A flameproof control box, 289 × 140 mm at its foot, must be fixed to a flat hull lid that carries four M8 weld studs at x ±120, y ±108 from the box's centre, each with a weld collar about 9 mm across and 2.5 mm high at its foot. This part joins the two. The box's 4.76 mm floor has tapped holes right through it, which have to be closed flameproof, and an explosion of 8 bar loads that floor from inside. The box's top rim overhangs to y ±96, and nuts are tightened from above. A cable socket is screwed into the hull lid at x 168, y 114; its hexagon is 30 mm across flats and is drawn with a flat side at x 153. It lives outdoors in spray; 100 are made each year.

One flat plate does three jobs here: it mounts the box, seals its floor and stiffens it. Welded all round to the box, it covers every tapped hole from below, so no plugs are needed.

I take 4.76 mm S235, the floor's own gauge. Alone the floor would see about 0.5 × 0.8 × (130/4.76)² = 300 MPa in an explosion; two equal plates share it at about 150 MPa.

The plate measures 304 × 240 mm. Along x it stands 7.5 mm proud of the box at each end, which gives the weld a ledge. The plate's corners are rounded to 25 mm for the socket's sake. Screwed tight, its hexagon can stop at any angle, and the hexagon's corners reach 17.3 mm. A plate corner of 10 mm would come within 16.3 mm of the socket's middle, and the two could overlap by 1 mm; one of 25 mm stays 20.2 mm away, which leaves 2.9 mm at any angle, and more than 1 mm even with the play of the holes. Along y it reaches 12 mm past the studs. There the nuts lie outside the overhanging rim, and a socket spanner comes straight down on them. The holes are 11 mm, with an M8 washer under each nut. A 9 mm hole, the usual one for M8, would leave the 9 mm weld collars no play, and the plate could ride on them instead of lying flat. Laser cutting makes it complete, without bends.

CAD program (FreeCAD, mm):

```python
"""Control base."""

import FreeCAD as App
import Part
from FreeCAD import Vector

T_BOX = 4.76
STUD_HOLE = 11  # for M8, and clear of the 9 mm weld collars at the studs' feet
NZ = Vector(0, 0, -1)
CONTROL_FEET = [(x, y) for x in (120, -120) for y in (-108, 108)]


def slab(u0, u1, v0, v1, radius, start, end):
    """Extrudes a rectangle with rounded corners between two levels."""
    box = Part.makeBox(u1 - u0, v1 - v0, end - start, Vector(u0, v0, start))
    corners = [e for e in box.Edges if e.BoundBox.ZLength > (end - start) / 2]
    return box.makeFillet(radius, corners)


def rods(starts, way, d, length):
    return [Part.makeCylinder(d / 2, length, p, way) for p in starts]


def level(points, z):
    return [Vector(p[0], p[1], z) for p in points]


piece = slab(-152, 152, -120, 120, 25, -T_BOX, 0)  # the corners clear the socket's hexagon at any angle
piece = piece.cut(rods(level(CONTROL_FEET, 0), NZ, STUD_HOLE, T_BOX))

result = piece
Part.show(result)
```
